This shaft carries a track sprocket outside a sealed hull and takes its torque from a gearbox inside. Two per robot, 40 a year.

All positions are distances from the robot's middle.
- Gearbox: hollow output, 20 mm bore with a 6 mm keyway, from 26 to 90.
- Two 6205 bearings (25 × 52 × 15) in a fixed housing: 93.3 to 108.3, and 132 to 147.
- Double-lip seal for 25 mm: 152 to 159.
- Loose 3 mm ring with a 20.2 mm bore, chamfered 0.7 mm on the side toward the hull: 163 to 166.
- Sprocket hub: 20 mm bore with a 6 mm keyway, 166 to 264. It must be held axially by a screw and washer at the outer end.

Torque is 15 N m, 30 peak, both ways, at 120 rpm. A kerb strike puts 1.9 kN on the sprocket at 215. Outside the seal there is mud and water.

The highest bending stress is at the step beside the loose ring: 1,900 N × 52 mm on a 20 mm section gives 126 MPa. That step gets a 0.8 mm fillet.

The seal runs in grit, so its land must be hard, and the outer end must not rust. 420 stainless offers both. The shaft is turned from 30 mm bar and milled for its keys. The seal's land is induction-hardened, and the seats are plunge-ground so that no spiral pumps water past the lips.

The bar's surface stays as a 30 mm collar between the bearings and locates both. The journals are 25.01 mm for a press fit; the hub seats are 19.97, so gearbox and sprocket slide on. A short taper leads the seal over the step, but it starts at 24 mm, where a 25 mm seal needs 22.5 or less, and its bare edge can cut the lips. A deeper taper would eat the shoulder behind the loose ring, so the seal goes on over a fitting sleeve, butted against the step: bored 20.2 mm and chamfered 0.7 mm like the loose ring, to clear the fillet, 24.4 mm outside, to cover the edge all round, and tapered to 22 mm at its front. The sleeve is a tool, and comes off before the loose ring goes on.

The inner end starts at 58 with a 28 mm key; the sprocket's key is 80 long. The shaft stops at 263.5, half a millimetre short of the hub, so an M8 screw in its end clamps the hub and not the shaft.

The part in build123d (millimetres):

```python
"""Drive shaft."""

from functools import cache
from build123d import *

X = Vector(1, 0, 0)
Z = Vector(0, 0, 1)
DOWN = (Align.CENTER, Align.CENTER, Align.MAX)
SHEET = 3
PITCH = {3: 0.5, 4: 0.7, 5: 0.8, 6: 1, 8: 1.25}
B6205 = (25, 52, 15)
JOURNAL = 0.01  # by which a shaft is larger than its bearing's bore
TRACK_X = 215
SPROCKET_W = 98
SHAFT_D, SHAFT_END_D, SHAFT_COLLAR, SHAFT_FROM = 25, 20, 30, 58
SHAFT_FILLET, SEAL_LEAD = 0.8, (2, 0.5)  # the seal's lead-in: length, drop; the seal goes on over a fitting sleeve, which covers the edge
KEY = 6
KEY_SUNK = 3.5
KEYS = {"gearbox": (75, 28), "sprocket": (TRACK_X, 80)}  # middle and length
HOUSING_L = 62
HOUSING_WEB = 5
GEARBOX_PILOT = 3
PILOT_PLAY = 0.3
SLINGER_T = 3
HULL_X = 155
WALL_X = HULL_X - SHEET


def half_section(*points):
    """Half the section of a turned piece, through (radius, z) or (radius, z, chamfer)."""
    v, out = [Vector(p[:2]) for p in points], []
    for before, p, after, point in zip(v[-1:] + v, v, v[1:] + v[:1], points):
        out += [p + (q - p).normalized() * point[2] for q in (before, after)] if len(point) > 2 else [p]
    return Plane.XZ * Face(Wire.make_polygon(out))


def hole(d, depth):
    """A hole from each current location, against its z."""
    Cylinder(d / 2, depth, align=DOWN, mode=Mode.SUBTRACT)


def tapped(d, depth):
    """A blind thread, with its core drilled three pitches deeper."""
    hole(d, depth)
    hole(round(d - PITCH[d], 1), depth + 3 * PITCH[d])


HOUSING_X = WALL_X - HOUSING_L
DRIVE_BEARINGS = (HOUSING_X + GEARBOX_PILOT + PILOT_PLAY, WALL_X - HOUSING_WEB - B6205[2])
SPROCKET_X = (TRACK_X - SPROCKET_W / 2, TRACK_X + SPROCKET_W / 2)
SLINGER_X = SPROCKET_X[0] - SLINGER_T
JOURNALS = [(DRIVE_BEARINGS[0], DRIVE_BEARINGS[0] + B6205[2]), (DRIVE_BEARINGS[1], SLINGER_X - SEAL_LEAD[0])]  # ground; the outer one is hard under the seal
HUB_SEAT_D = SHAFT_END_D - 0.03  # ground to f6


@cache
def make_drive_shaft(stock=0):  # z is the distance from the robot's middle; stock is left for grinding
    r, seat, end = (SHAFT_D + JOURNAL) / 2 + stock, HUB_SEAT_D / 2 + stock, SPROCKET_X[1] - 0.5
    inner, outer = JOURNALS
    with BuildPart() as p:
        revolve(half_section((0, SHAFT_FROM), (seat, SHAFT_FROM, 1), (seat, inner[0]), (r, inner[0], 0.5), (r, inner[1]), (SHAFT_COLLAR / 2, inner[1], 0.3), (SHAFT_COLLAR / 2, outer[0], 0.3), (r, outer[0]),
                             (r, outer[1]), (SHAFT_D / 2 - SEAL_LEAD[1], SLINGER_X), (seat, SLINGER_X), (seat, end, 0.5), (0, end)), Axis.Z)
        fillet(p.edges().filter_by(GeomType.CIRCLE).filter_by_position(Axis.Z, SLINGER_X - 0.1, SLINGER_X + 0.1).sort_by(SortBy.RADIUS)[0], SHAFT_FILLET)
        for middle, length in KEYS.values():
            with BuildSketch(Plane((SHAFT_END_D / 2 - KEY_SUNK, 0, middle), Z, X)):
                SlotOverall(length, KEY)
            extrude(amount=KEY, mode=Mode.SUBTRACT)
        with Locations((0, 0, end)):
            tapped(8, 18)
    return p.part


result = make_drive_shaft()
```
